- Where: inside a robot's hollow forearm drive. Cables pass through the middle while a gear and a reducer turn round them.
- Job: keep the cables off the turning parts, and the grease off the cables.
- Datum: the rear face of the fixed housing, away from the forearm, on the drive's axis.
- Housing: Ø60 bore through a wall 21 mm thick, the part's only support.
- Turning gear: carries a shaft seal for Ø63.5. It runs at up to 920 rpm.
- Reducer: hollow input of Ø70, which ends 336 mm from the datum. It is pushed over the part at assembly, seal included.
- Cables: a bundle of Ø48 that twists by ±210°.
- Loads: cable rub and seal friction only.
- 150 a year.

A seal lip runs on this tube at π × 0.0635 × 920/60 = 3.1 m/s, so the outside must be hard and ground. Ground hollow shaft, Ø63.5 by Ø50.8, is sold that way. Only the ends need work: it is cut off, and a seat is turned and ground at one end.

- **Bore:** 50.8 passes the Ø48 bundle. Both mouths are rounded 2.5, since the cables twist over them.
- **Outside:** leaves 3.25 all round inside the Ø70 input.
- **Length:** 345, so the tube ends 9 beyond the reducer and the cables never touch a turning edge.
- **Seat:** Ø60.1 over 21, pressed into the Ø60 bore. The step to Ø63.5 sets the depth. The wall is still 4.65 there.
- **Far end:** a 20° cone down to Ø59.7, so that the seal's lip slides on without being cut.

The part in FreeCAD (millimetres):

```python
"""J4 sleeve."""

import math
import FreeCAD as App
import Part
from FreeCAD import Vector

CAVITY_ROOF = 21
SLEEVE_TIGHT = 0.1  # twice the scatter of a ground seat in a bored hole
J4_SLEEVE = (60, 63.5, 50.8, 345)  # seat, tube, bore, length
SEAL_CONE = 20  # degrees: the lead-in of a shaft that is pushed through a seal, to DIN 3760


def sleeve(seat, tube, bore, length):
    """A ground tube that keeps the cables off a turning gear"""
    c = 0.6
    by = 3.8  # so much smaller at the tip of the lead-in
    mouths = 2.5  # the radius at both ends of the bore
    lead_in = round(by / 2 / math.tan(math.radians(SEAL_CONE)), 1)
    r_tube, r_seat, r_bore = tube / 2, (seat + SLEEVE_TIGHT) / 2, bore / 2

    outside = Part.makePolygon([
        Vector(r_bore + mouths, 0, -length),
        Vector(r_tube - by / 2, 0, -length),
        Vector(r_tube, 0, -length + lead_in),
        Vector(r_tube, 0, -CAVITY_ROOF - c),
        Vector(r_tube - c, 0, -CAVITY_ROOF),
        Vector(r_seat, 0, -CAVITY_ROOF),
        Vector(r_seat, 0, -c),
        Vector(r_seat - c, 0, 0),
        Vector(r_bore + mouths, 0, 0),
    ])

    m = mouths * (1 - math.sqrt(0.5))
    top_mouth = Part.Arc(
        Vector(r_bore + mouths, 0, 0),
        Vector(r_bore + m, 0, -m),
        Vector(r_bore, 0, -mouths),
    ).toShape()
    inside = Part.LineSegment(
        Vector(r_bore, 0, -mouths),
        Vector(r_bore, 0, -length + mouths),
    ).toShape()
    bottom_mouth = Part.Arc(
        Vector(r_bore, 0, -length + mouths),
        Vector(r_bore + m, 0, -length + m),
        Vector(r_bore + mouths, 0, -length),
    ).toShape()

    section = Part.Face(Part.Wire(outside.Edges + [top_mouth, inside, bottom_mouth]))
    return section.revolve(Vector(0, 0, 0), Vector(0, 0, 1), 360)


result = sleeve(*J4_SLEEVE)
Part.show(result)
```
